Behind the wing of an inspection drone, a removable cover closes the opening through which a mechanic reaches fuel hoses and throttle servo. The opening is 124 wide and 132 long with 20 mm corners; the skin round it is nearly level lengthwise and falls about 12 mm from the centre line to each long edge. A frame behind it offers a ledge 7 wide, 1.9 below the outer surface, and two M3 inserts on the centre line, 57 ahead of and behind the middle. Their seats lie 5.5 below the surface, in pockets of 13 diameter. The cover must lie flush at 30 m/s, where the air loads it with about 10 N, and come off without prying at the paint. 40 are needed a year.

The cover has to continue a double-curved skin and reach down to two seats. Sintered nylon gives both in one piece, and 40 a year would not pay for a mould.

The panel follows the outer surface and is 1.6 thick, so it clears the ledge by 0.3 and is drawn down only at its screws. A gap of 0.6 all round leaves room for paint and print scatter.

Two ribs across the underside, 2 thick and 6 deep, keep the cover flush in flight. Its screws stand on the centre line and its long edges, 61 away, are free: 10 N is 0.00062 N/mm2, which would lift a plain panel's edges by 0.00062 x 61.4^4 / (8 x 1700 x 0.34) = 1.9. The ribs lie 35 ahead of and behind the middle, and each carries 2.5 N a side. With a strip of the panel 30 wide, a rib has a second moment of 185 mm4 and gives by 2.5 x 61.4^3 / (8 x 1700 x 185) = 0.23. The 15 of panel between a rib and the nearest boss, about 27 wide, add 5 x 15^3 / (12 x 1700 x 9.2) = 0.09, so the lift is about 0.3. The ribs end 54 from the centre line, 1 short of the ledge.

Two bosses, 12 across, stand on the seats, so the screws clamp solid nylon and don't bend the panel. Each leaves 3.2 under the screw's head. An M3 x 8 then reaches 4.8 into its insert, and its 1.65 high head sinks 0.65 below the surface.

A notch in one long edge, 24 long and about 6 deep, gives a fingernail a hold. It ends over the 7 wide ledge, so it opens no hole straight down into the bay. But the ledge lies only 0.3 under the panel, too little for even a nail to get under the edge. So the panel is recessed from below, 0.8 deep and 3 wide round the notch; that leaves a lip of 0.8 with 1.1 of room under it. The ledge reaches only 0.5 under this lip, so a slit 1.1 high leads into the bay there; the ledge falls outward, and rain on it runs away from the bay.

The part in build123d (millimetres):

```python
"""Upper service hatch. Flush in the skin; two sunk screws draw its bosses down on the frame. The lens hole belongs to a like hatch in the belly and isn't cut here.
Drawn at its place in the drone: y runs aft and z up, and the opening's middle lies at x = 0, y = 412, where the outer surface is at z = 254."""

import math
from bisect import bisect
from collections import namedtuple
from functools import cache
from build123d import *

BOND = 0.12  # epoxy line between a skin and what it lies on
CLEAR = {3: 3.4, 4: 4.5, 5: 5.5, 6: 6.6}
LEAN = math.tan(math.radians(3))  # draft at the rim of a shell
Hull = namedtuple("Hull", "rows mid upper lower wall")
POD = Hull(((-922, 0, 110, 110), (-897, 44, 73, 130), (-827, 76, 49, 159), (-700, 102, 29, 192), (-520, 119, 18, 223), (-300, 122, 15, 239),
            (-80, 120, 16, 248), (150, 118, 18, 253), (320, 116, 23, 255), (500, 112, 38, 253)), 110, 2.8, 2.2, 0.9)
CAMERA_Y = -463
LENS_HOLE = 70
HATCH_GAP = 0.6
NOTCH = (24, 13)  # for a fingertip, at the edge of each hatch
Panel = namedtuple("Panel", "side ys width")
SERVICE = {"Upper service": Panel(1, (346, 478), 124), "Lower service": Panel(-1, (366, 478), 100), "Belly": Panel(-1, (CAMERA_Y - 71, CAMERA_Y + 71), 120),
           "Power": Panel(-1, (-340, -204), 100)}  # small hatches
SERVICE_R = 20
SERVICE_WALL = 1.6
SERVICE_SCREW_IN = 9
SERVICE_SEAT = 5.5
SERVICE_GRIP = 3.2
SERVICE_BOSS = 6
RIB, RIB_Y = (108, 2, 6), 35  # length, thickness and depth of the ribs that hold the long edges down, and their distance from the middle
NOTCH_LIP = (3, 0.8)  # width and thickness of the lip round the notch, for a nail to get under
LOW = (Align.CENTER, Align.CENTER, Align.MIN)
CUT = Mode.SUBTRACT


def through(xs, ys, x):
    """The value at x on a smooth curve through the points, which never overshoots them."""
    rates = [(d - c) / (b - a) for a, b, c, d in zip(xs, xs[1:], ys, ys[1:])]
    slopes = [rates[0], *(2 * p * q / (p + q) if p * q > 0 else 0 for p, q in zip(rates, rates[1:])), rates[-1]]
    k = min(max(bisect(xs, x) - 1, 0), len(rates) - 1)
    h = xs[k + 1] - xs[k]
    t = (x - xs[k]) / h
    return (1 + 2 * t) * (1 - t) ** 2 * ys[k] + t * (1 - t) ** 2 * h * slopes[k] + t * t * (3 - 2 * t) * ys[k + 1] + t * t * (t - 1) * h * slopes[k + 1]


def spline(points):
    return Edge.make_spline([Vector(p) for p in points], parameters=list(range(len(points))))


def across(y):
    """The plane of a frame at y: its sketch shows x and z."""
    return Plane.XZ.offset(-y)


@cache
def station(hull, y, inset=0.0):
    """Place, half width, depth and height of a hull's section, inset under its skin."""
    nose = hull.rows[0][0]
    roots = [math.sqrt(row[0] - nose) for row in hull.rows]
    outlines = ([row[1] for row in hull.rows], [hull.mid - row[2] for row in hull.rows], [row[3] - hull.mid for row in hull.rows])
    sizes, after = ([through(roots, line, math.sqrt(at - nose)) for line in outlines] for at in (y, y + 0.001))
    slopes = [(b - a) / 0.001 for a, b in zip(sizes, after)]
    shift = inset * math.sin(math.atan(sum(slopes) / 3)) * max(0, 1 - (y - nose) / 100)
    return (y + shift, *(r + s * shift - inset * math.hypot(1, s) for r, s in zip(sizes, slopes)))


def bow(width, rise, power, mid, seam=0.0, steps=24):
    """Half a rounded section as (x, z), from +x over the top, or under the bottom if rise is negative."""
    points = []
    for k in range(steps + 1):
        c, s = math.cos(math.pi * k / steps), abs(math.sin(math.pi * k / steps))
        r = (abs(c) ** power + s ** power) ** (-1 / power)
        points.append(((width - LEAN * abs(rise) * r * s) * r * c, mid + math.copysign(seam, rise) * (1 - s) + rise * r * s))
    return points


def oval(hull, width, depth, height, mid):
    return Face(Wire([spline(bow(width, height, hull.upper, mid)), spline(bow(width, -depth, hull.lower, mid))]))


def hull_face(hull, y, thickness=0.0, inset=None):
    """The outline of a frame of that thickness, bonded into the hull at y."""
    ends = [station(hull, y + way * thickness / 2, hull.wall + BOND if inset is None else inset) for way in (-1, 1)]
    return oval(hull, *(min(a, b) for a, b in zip(ends[0][1:], ends[1][1:])), hull.mid)


def hull_body(hull, start, end, inset=0.0, count=9):
    ys = [start + (end - start) * k / (count - 1) for k in range(count)]
    return Solid.make_loft([(across(y) * hull_face(hull, y, inset=inset)).outer_wire() for y in ys])


def service_outline(panel, grow=0.0):
    with BuildSketch() as outline:
        with Locations((0, sum(panel.ys) / 2)):
            RectangleRounded(panel.width + 2 * grow, panel.ys[1] - panel.ys[0] + 2 * grow, SERVICE_R + grow)
    return outline.face()


def service_prism(panel, grow=0.0):
    return extrude(Pos(0, 0, POD.mid) * service_outline(panel, grow), 200, dir=(0, 0, panel.side), mode=Mode.PRIVATE)


def service_seats(panel):
    """Where the bosses of a small hatch lie on its frame; z points out."""
    side, (front, back) = panel.side, panel.ys
    return [Location((0, y, POD.mid + side * (station(POD, y)[3 if side > 0 else 2] - SERVICE_SEAT)), (90 - 90 * side, 0, 0)) for y in (front + SERVICE_SCREW_IN, back - SERVICE_SCREW_IN)]


def service_body(panel, inset, past=12):
    return hull_body(POD, panel.ys[0] - past, panel.ys[1] + past, inset, 5)


name = "Upper service"

panel = SERVICE[name]
with BuildPart() as room:
    add(service_body(panel, SERVICE_WALL, 13))
    with Locations(*service_seats(panel)):
        Cylinder(SERVICE_BOSS, 10, align=LOW, mode=CUT)
    with Locations(*[(0, sum(panel.ys) / 2 + way * RIB_Y, POD.mid) for way in (1, -1)]):
        Box(RIB[0], RIB[1], 200, align=LOW, mode=CUT)
    add(service_body(panel, SERVICE_WALL + RIB[2], 14))  # ends the ribs at their depth
with BuildPart() as recess:
    with BuildSketch(Plane.XY.offset(POD.mid)):
        with Locations((panel.width / 2, sum(panel.ys) / 2)):
            SlotOverall(NOTCH[0] + 2 * NOTCH_LIP[0], NOTCH[1] + 2 * NOTCH_LIP[0], rotation=90)
    extrude(amount=200)
    add(service_body(panel, NOTCH_LIP[1]), mode=Mode.INTERSECT)
with BuildPart() as hatch:
    add(service_body(panel, 0))
    add([room.part, recess.part], mode=CUT)
    add(service_prism(panel, -HATCH_GAP), mode=Mode.INTERSECT)
    with Locations(*service_seats(panel)):
        Cylinder(CLEAR[3] / 2, 10, align=LOW, mode=CUT)
        with Locations((0, 0, SERVICE_GRIP)):
            Cylinder(3.2, 10, align=LOW, mode=CUT)
    with BuildSketch():
        with Locations((panel.width / 2, sum(panel.ys) / 2)):
            SlotOverall(*NOTCH, rotation=90)
        if name == "Belly":
            with Locations((0, CAMERA_Y)):
                Circle(LENS_HOLE / 2)
    extrude(amount=300, mode=CUT)

result = hatch.part
```
